- Stand of a desk fan. It carries a tilting head of about 0.8 kg on a horizontal pivot 49.5 mm above the table.
- Datum: the pivot's midpoint. The head's tongue, 10 mm thick, is centred there, with a 24 × 0.8 mm friction washer on its left.
- The tongue's shoulders must land on a level face 13 mm below the pivot, up to 9 mm ahead and behind, with 400 N.
- An M5 bolt lies on the pivot. Its head (8 mm across flats, 3.5 mm high) bears 8.3 mm left of the datum and must not turn. Clamping force is up to 1 kN.
- On the right, a sleeve slides through to the tongue: 14 mm round with two flats 10 mm apart. It is fully round from 11.5 mm outward and must not turn or bear endwise on the base.
- Four rubber feet, 12.5 mm wide and 5 mm high, with stems 5.5 × 4.5 mm.
- A cord clip at the rear, with an ST3.9 × 13 screw.
- The head's weight shifts the centre of mass up to 29 mm fore or aft. The fan must stand on a 10° slope.
- 50,000 a year.

The base must be heavy and wide below, yet narrow and stiff at the pivot. Die-cast zinc gives both in a hollow pyramid, 90 × 130 mm, with 2 mm walls. The feet sit 58 mm ahead of and behind the pivot, twice the 29 mm shift.

The top is a fork. Its slot is 11.6 mm wide, which leaves 0.8 mm of play beside tongue and washer. It is milled, so that the clamping faces are flat and the floor lies 13 mm below the pivot.

The left cheek is the thicker, because it buries the bolt's head. A hexagon pocket 2.2 mm deep stops the bolt turning, and 2.5 mm of zinc between pocket and slot takes the clamping force in compression. The right cheek guides the sleeve over 5 mm, with 0.14 mm of play across its flats at the slot and a little more further out. Its outer recess starts at 10.8 mm, so the sleeve's round part stays 0.7 mm clear.

Cored bosses take the foot stems. Another, 11.5 mm deep and tapering from 3.8 to 3.4 mm, lets the clip's screw form its own thread.

The model, in build123d:

```python
"""Base. The origin lies on the table, 49.5 mm under the pivot's midpoint; x points right, y to the rear and z up."""

import math
from build123d import *

UP = (Align.CENTER, Align.CENTER, Align.MIN)
DOWN = (Align.CENTER, Align.CENTER, Align.MAX)
PIVOT_Z = 49.5
RISE = 111.5
PIVOT_HOLE = 5.4  # for M5
SLOT_W, SLOT_DROP, SLOT_L = 11.6, 13, 64  # the fork: its width, its floor under the pivot, and its cut
BOLT_SEAT = 8.3
SLEEVE_D, SLEEVE_L = 14, 13
KEY_AF, KEY_L, KEY_PLAY, KEY_LIFT = 10, 6.5, 0.12, 0.7  # two flats keep the sleeve from turning; its shoulder stays clear
M5_AF = 8
BASE_W, BASE_L, BASE_CORNER = 90, 130, 4  # the pivot stands over its middle
BASE_WALL, SKIRT_Z, RIDGE_R = 2, 5, 3
CHEEK_R, CHEEK_LEFT, CHEEK_RIGHT = 12, 15.5, 12.5
KNEE_Z, KNEE_LEFT, KNEE_RIGHT = 21, 16.5, 14.5  # where the flanks turn outward
LEAN_FRONT, LEAN_REAR = 12, 33  # of the flanks, where they leave the cheeks
TOE_SIDE, TOE_FRONT, TOE_REAR = 64, 99, 89  # where they would meet the floor
RECESS_D, RECESS_X = 15, 10.5  # round the bolt's head
SEAT_Y, SEAT_Z, SEAT_D = 44, 29, 24  # seat of the cord's clip on the rear flank
SEAT_SCREW_X, SEAT_PILOT, SEAT_BOSS_L = 3, 3.5, 11.5  # for ST3.9 in die-cast zinc
FOOT_H = SKIRT_Z
FOOT_X = 35
FOOT_Y = 58
FOOT_STEM_D, FOOT_STEM_L = 5, 4.5
FEET = [(side * FOOT_X, y) for y in (-FOOT_Y, FOOT_Y) for side in (-1, 1)]
TONGUE_T = 10


def sin(angle):
    return math.sin(math.radians(angle))


def cos(angle):
    return math.cos(math.radians(angle))


def flank(top, knee, toe, inset):
    """One hollow flank of the base, from the top past the knee to the floor, so far under the skin."""
    top, knee, toe = Vector(top), Vector(knee, KNEE_Z), Vector(toe, 0)
    upper, lower = [leg.normalized().cross(Vector(0, 0, toe.X)).normalized() for leg in (knee - top, toe - knee)]
    return Bezier(top + upper * inset, knee + (upper + lower) * inset / (1 + upper.dot(lower)), toe + lower * inset)


def leaning_flank(lean, toe, inset):
    """The front or back, which leaves the cheek's round at this angle."""
    y, z = math.copysign(CHEEK_R * cos(lean), lean), PIVOT_Z + CHEEK_R * abs(sin(lean))
    return flank((y, z), y + (z - KNEE_Z) * sin(lean) / cos(lean), toe, inset)


def flare(inset):
    """The base's pyramid, so far under the skin."""
    top = PIVOT_Z + CHEEK_R + 2
    left, right = flank((-CHEEK_LEFT, top), -KNEE_LEFT, -TOE_SIDE, inset), flank((CHEEK_RIGHT, top), KNEE_RIGHT, TOE_SIDE, inset)
    front, rear = leaning_flank(-LEAN_FRONT, -TOE_FRONT, inset), leaning_flank(LEAN_REAR, TOE_REAR, inset)
    with BuildPart() as pyramid:
        with BuildSketch(Plane.XZ):
            with BuildLine():
                add([left, right])
                Line(left @ 0, right @ 0)
                Line(left @ 1, right @ 1)
            make_face()
        extrude(amount=TOE_FRONT + 1, both=True)
        with BuildSketch(Plane.YZ):
            with BuildLine():
                add([front, rear])
                ThreePointArc(front @ 0, (0, PIVOT_Z + CHEEK_R - inset), rear @ 0)
                Line(front @ 1, rear @ 1)
            make_face()
        extrude(amount=TOE_SIDE + 1, both=True, mode=Mode.INTERSECT)
        split(bisect_by=Plane.XY.offset(SKIRT_Z))
        fillet(pyramid.edges().filter_by(lambda e: abs((e @ 0.4).Z - (e @ 0).Z) > 0.1), RIDGE_R - inset)
        with BuildSketch(Plane.XY.offset(SKIRT_Z - 1)):
            RectangleRounded(BASE_W - 2 * inset, BASE_L - 2 * inset, BASE_CORNER - inset)
        extrude(amount=top, taper=1.5, mode=Mode.INTERSECT)
        fillet(pyramid.edges().filter_by(lambda e: all(SKIRT_Z + 2 < v.Z < SKIRT_Z + 8 for v in e.vertices())), 1.5 - inset / 2)
        with BuildSketch(Plane.XY.offset(SKIRT_Z + 5)), Locations((0, SEAT_Y)):
            Circle(SEAT_D / 2 + 1 - inset)
        extrude(amount=SEAT_Z - SKIRT_Z - 5 - inset, taper=2.5)
    return pyramid.part


def base_room(inset):
    """The hollow of the base; it rises into both cheeks."""
    with BuildPart() as room:
        add(flare(inset))
        with BuildSketch(Plane.YZ), Locations((0, PIVOT_Z)):  # the wall round the pivot's pockets
            r = RECESS_D / 2 + inset
            Circle(r)
            Polygon((-r * cos(15), -r * sin(15)), (r * cos(15), -r * sin(15)), (r + 3, CHEEK_R), (-r - 3, CHEEK_R), align=None)
            Polygon((0, -3), (0, CHEEK_R), (-BASE_L / 2, CHEEK_R), (-BASE_L / 2, -3), align=None)
        extrude(amount=BASE_W, both=True, mode=Mode.SUBTRACT)
        with BuildSketch(Plane.XZ), Locations((0, PIVOT_Z - SLOT_DROP - inset - 0.2)):  # the wall round the fork
            half = SLOT_W / 2 + inset
            Polygon((-half, 0), (half, 0), (half + 1, 2 * SLOT_DROP), (-half - 1, 2 * SLOT_DROP), align=None)
        extrude(amount=SLOT_L / 2, both=True, mode=Mode.SUBTRACT)
    return room.part


def key_outline(play):
    with BuildSketch() as outline:
        Circle(SLEEVE_D / 2 + play)
        Rectangle(2 * SLEEVE_D, KEY_AF + play, mode=Mode.INTERSECT)
    return outline.sketch


def pivot_holes():
    """What the bolt's head takes out of the left cheek, and the sleeve out of the right."""
    across = Plane.YZ.shift_origin((0, 0, PIVOT_Z))
    with BuildPart() as left:
        with BuildSketch(across):
            Circle(PIVOT_HOLE / 2)
        extrude(amount=-BOLT_SEAT)
        with BuildSketch(across.offset(-BOLT_SEAT)):
            RegularPolygon(M5_AF / 2 + 0.15, 6, major_radius=False)
        extrude(amount=BOLT_SEAT - RECESS_X)
        with Locations(across.offset(-RECESS_X)):
            Cone(RECESS_D / 2 + 3, RECESS_D / 2, BASE_W, align=DOWN)
    with BuildPart() as right:
        with BuildSketch(across.offset(SLOT_W / 2 - 1)):
            add(key_outline(KEY_PLAY))
        extrude(amount=SLEEVE_L, taper=-0.6)
        with Locations(across.offset(TONGUE_T / 2 + KEY_L - KEY_LIFT)):
            Cone(SLEEVE_D / 2 + 0.3, SLEEVE_D / 2 + 2, BASE_W, align=UP)
    return left.part, right.part


def uncut_base():
    with BuildPart() as base:
        add(flare(0))
        with BuildPart(mode=Mode.SUBTRACT):
            add(base_room(BASE_WALL))
            with Locations(*[(x, y, FOOT_H) for x, y in FEET]):  # bosses for the feet
                Cone(FOOT_STEM_D / 2 + 3, FOOT_STEM_D / 2 + 3.5, 15, align=UP, mode=Mode.SUBTRACT)
            with Locations((SEAT_SCREW_X, SEAT_Y, SEAT_Z)):  # boss for the clip's screw
                Cone(3.5, 3.9, SEAT_BOSS_L, align=DOWN, mode=Mode.SUBTRACT)
        with Locations(*[(x, y, FOOT_H) for x, y in FEET]):
            Cone(FOOT_STEM_D / 2, FOOT_STEM_D / 2 - 0.2, FOOT_STEM_L + 0.5, align=UP, mode=Mode.SUBTRACT)
        with Locations((SEAT_SCREW_X, SEAT_Y, SEAT_Z)):
            Cone(SEAT_PILOT / 2 - 0.05, SEAT_PILOT / 2 + 0.15, SEAT_BOSS_L, align=DOWN, mode=Mode.SUBTRACT)
        add(pivot_holes(), mode=Mode.SUBTRACT)
    return base.part


with BuildPart() as base:
    add(uncut_base())
    with Locations((0, 0, PIVOT_Z - SLOT_DROP)):  # the fork
        Box(SLOT_W, SLOT_L, RISE, align=UP, mode=Mode.SUBTRACT)

result = base.part
```
